Background: the aluminium motor mount on a drone's arm has a hollow cell that is open at its outboard end, just above a lamp. Mud and spray would collect there. Close it.

Requirements:
- Opening, measured from the arm tube's axis: flat top 37 mm up, upright sides 18.5 mm to left and right, upper corners R1.5, and a floor that is an arc of 28 mm radius about the axis.
- The cell keeps this section for its whole length. Its edges are sawn and anodised.
- The outside should be flush with the mount's end face.
- No load but vibration and a washing hose; -10 to 45 °C, sunlight, pesticide.
- Fitted by hand, without tools or glue.
- 2,400 a year.

With no tools or glue allowed, the cap has to hold by its own squeeze, so it is a soft plug. TPU is elastic enough to follow a sawn edge and tough enough to stay in under vibration. At this number it is injection-moulded.

The outline is the cell's own, grown by 0.25 mm all round. The plug goes 5 mm deep, which gives it a band to grip with, and lies flush outside. A 0.6 mm chamfer round the inner edge leads it in by thumb.

The two lower corners, where the arc meets the sides, would be sharp, so they are blunted. There the plug stops about 0.6 mm short of the cell's own sharp corner: the gap is too small for mud, but a little water can pass, so the cell is not yet closed to spray. To close it, the blunting must go: growing the outline then rounds these corners to R0.25 by itself, and they are squeezed right into the cell's own. The chamfer is wider than that radius, so its two sides must meet in a mitre there. The sides have 0.6° of draft, which costs only 0.05 mm of squeeze over the depth. I keep the plug solid: it is 9 mm high in the middle and 16 mm at the sides, and hollowing it would weaken its grip.

CAD program (build123d, mm):

```python
"""Mount cap. A soft plug that closes the mount's cell over the lamp. It is larger than the cell all round, except at its two blunted lower corners, and a chamfer leads it in."""

from build123d import *

CUT = Mode.SUBTRACT
SEAT_DRAFT = 0.6
MOUNT_X = (-45, 55)
MOUNT_R = 28
MOUNT_TOP = 41
MOUNT_BOX = 21.5
MOUNT_PLATE = 4
MOUNT_CAP_T, MOUNT_CAP_GRIP, MOUNT_CAP_LEAD = 5, 0.25, 0.6


def outline(points, radius=0):
    """A flat polygon; a third number in a point rounds that corner."""
    with BuildSketch() as shape:
        Polygon(*[p[:2] for p in points], align=None)
        for p in points:
            if r := p[2] if len(p) > 2 else radius:
                fillet(shape.vertices().sort_by_distance((*p[:2], 0))[0], r)
    return shape.sketch


def oblong(x0, x1, y0, y1, radius=0):
    return outline([(x0, y0), (x1, y0), (x1, y1), (x0, y1)], radius)


def prism(sketch, start, end, draft=0, on=Plane.XY):
    """The sketch, laid on that plane, from one height to another; it narrows on the way by the draft."""
    solids = [Solid.extrude(f, (0, 0, abs(end - start))) for f in sketch.faces()]
    if draft:
        solids = [s.draft([f for f in s.faces() if abs(f.normal_at().Z) < 0.5], Plane.XY, draft) for s in solids]
    return Part([on.location * Pos(0, 0, start) * (s if end > start else s.mirror(Plane.XY)) for s in solids])


def mount_cell():
    with BuildSketch() as cell:
        add(oblong(3 - MOUNT_BOX, MOUNT_BOX - 3, 15, MOUNT_TOP - MOUNT_PLATE, 1.5))
        Circle(MOUNT_R, mode=CUT)
    return cell.sketch


with BuildSketch() as face:
    add(mount_cell())
    fillet(face.vertices().group_by(Axis.Y)[0], 0.6)
    offset(amount=MOUNT_CAP_GRIP)
with BuildPart() as cap:
    add(prism(face.sketch, MOUNT_X[1], MOUNT_X[1] - MOUNT_CAP_T, SEAT_DRAFT, Plane.YZ))
    chamfer(cap.edges().group_by(Axis.X)[0], MOUNT_CAP_LEAD)

result = cap.part
```
